One of two upright side pieces, 25 mm apart, that hold a belt drive's idlers above a base plate; 120 are needed a year, for use indoors. Measured from its lower front corner, the rear idler's axle (10 mm, M6 thread in its end) bears on its inner face 57 mm back and 97 mm up, while an arm carrying the front idler, whose axis is 15 mm forward and 130 mm up, butts on the front edge and laps 22 mm over the outer face between heights 98 and 162 mm, with M4 screws 12 mm back at heights 120 and 140 mm and 3 mm pins at 107 and 153 mm. From the base, 4.5 mm outside the inner face, M5 screws rise 10.6 mm at 10, 40 and 70 mm back and 5 mm dowels 6 mm at 20 and 60 mm; each idler pulls it forward with 600 N.

Both pulls together tip the piece with 600 × (130 + 97) mm = 136 Nm at the foot. A flat plate 80 mm long and 9 mm thick sees about 16 MPa there, with the foot's holes taken off, so 6061-T6 milled from flat bar is ample.

The plate is 162 mm high at the front, level with the top of the arm's lap. Behind that the top slopes down to 100 mm, since only the rear idler needs support there.

The foot has three M5 threads 12 mm deep, more than the screws' 10.6 mm. Two reamed holes 7 mm deep, 0.02 mm over the dowels, fix its place. The axle's M6 screw passes a 6.6 mm hole, and its head sits in an 11 mm counterbore 6.2 mm deep, leaving 2.8 mm under it. The arm's M4 threads and pin holes go right through, so they can be drilled from one side.

The part in build123d (millimetres):

```python
"""Cheek left, drawn lying flat: x runs back and y up, with the lower front corner at x = -142, y = 0, the inner face at z = 0 and the outer at z = -9."""

from build123d import *

CLEAR = {2: 2.2, 2.5: 2.7, 3: 3.4, 4: 4.5, 5: 5.5, 6: 6.6}
PITCH = {2: 0.4, 2.5: 0.45, 3: 0.5, 4: 0.7, 5: 0.8, 6: 1.0}
DOWEL_D, DOWEL_L, DOWEL_FIT = 5, 12, 0.02  # ISO 2338; reamed this much under in the base, and over in what stands on it
BASE_FRONT = -142
CHEEK_T = 9
CHEEK_REAR, CHEEK_FRONT, CHEEK_H, CHEEK_KNEE, CHEEK_TOP = -62, BASE_FRONT, 162, 100, 30
CHEEK_FEET, CHEEK_DOWELS, FOOT_THREAD = (-72, -102, -132), (-82, -122), 12
REAR_ROLLER, FRONT_ROLLER = (-85, 97), (-157, 130)
ARM_SCREWS = [(-130, FRONT_ROLLER[1] + k * 10) for k in (-1, 1)]
ARM_DOWELS, ARM_DOWEL_D = [(-130, FRONT_ROLLER[1] + k * 23) for k in (-1, 1)], 3
HEAD_BORE_D, AXLE_SUNK = 11, 6.2
DOWN = (Align.CENTER, Align.CENTER, Align.MAX)


def tap_drill_depth(size, thread):
    return thread + 3 * PITCH[size]


def tapped_holes(plane, points, size, thread):
    """Blind threads that go down from a plane, each with its tap drill's hole beyond."""
    with Locations(plane), Locations(*points):
        Cylinder(size / 2, thread, align=DOWN, mode=Mode.SUBTRACT)
        Cylinder((size - PITCH[size]) / 2, tap_drill_depth(size, thread), align=DOWN, mode=Mode.SUBTRACT)


def plain_holes(plane, points, d, depth):
    with Locations(plane), Locations(*points):
        Cylinder(d / 2, depth, align=DOWN, mode=Mode.SUBTRACT)


def level(z, way=1):
    """The plane at height z, facing up or down; facing down, its y runs the other way."""
    return Plane((0, 0, z), x_dir=(1, 0, 0), z_dir=(0, 0, way))


DOWEL_LOOSE = (DOWEL_D + DOWEL_FIT, DOWEL_L / 2 + 1)


def cheek_outline():
    with BuildSketch() as outline:
        Polygon((CHEEK_FRONT, 0), (CHEEK_REAR, 0), (CHEEK_REAR, CHEEK_KNEE), (CHEEK_FRONT + CHEEK_TOP, CHEEK_H), (CHEEK_FRONT, CHEEK_H), align=None)
    return outline.sketch


def make_cheek_right():
    with BuildPart() as cheek:
        extrude(cheek_outline(), CHEEK_T)
        with Locations((*REAR_ROLLER, CHEEK_T)):
            CounterBoreHole(CLEAR[6] / 2, HEAD_BORE_D / 2, AXLE_SUNK)
        plain_holes(level(CHEEK_T), ARM_SCREWS, 4, CHEEK_T)
        plain_holes(level(CHEEK_T), ARM_DOWELS, ARM_DOWEL_D, CHEEK_T)
        tapped_holes(Plane.XZ, [(x, CHEEK_T / 2) for x in CHEEK_FEET], 5, FOOT_THREAD)
    return cheek.part


with BuildPart() as cheek:
    mirror(make_cheek_right(), Plane.XY)
    plain_holes(Plane.XZ, [(x, -CHEEK_T / 2) for x in CHEEK_DOWELS], *DOWEL_LOOSE)

result = cheek.part
```
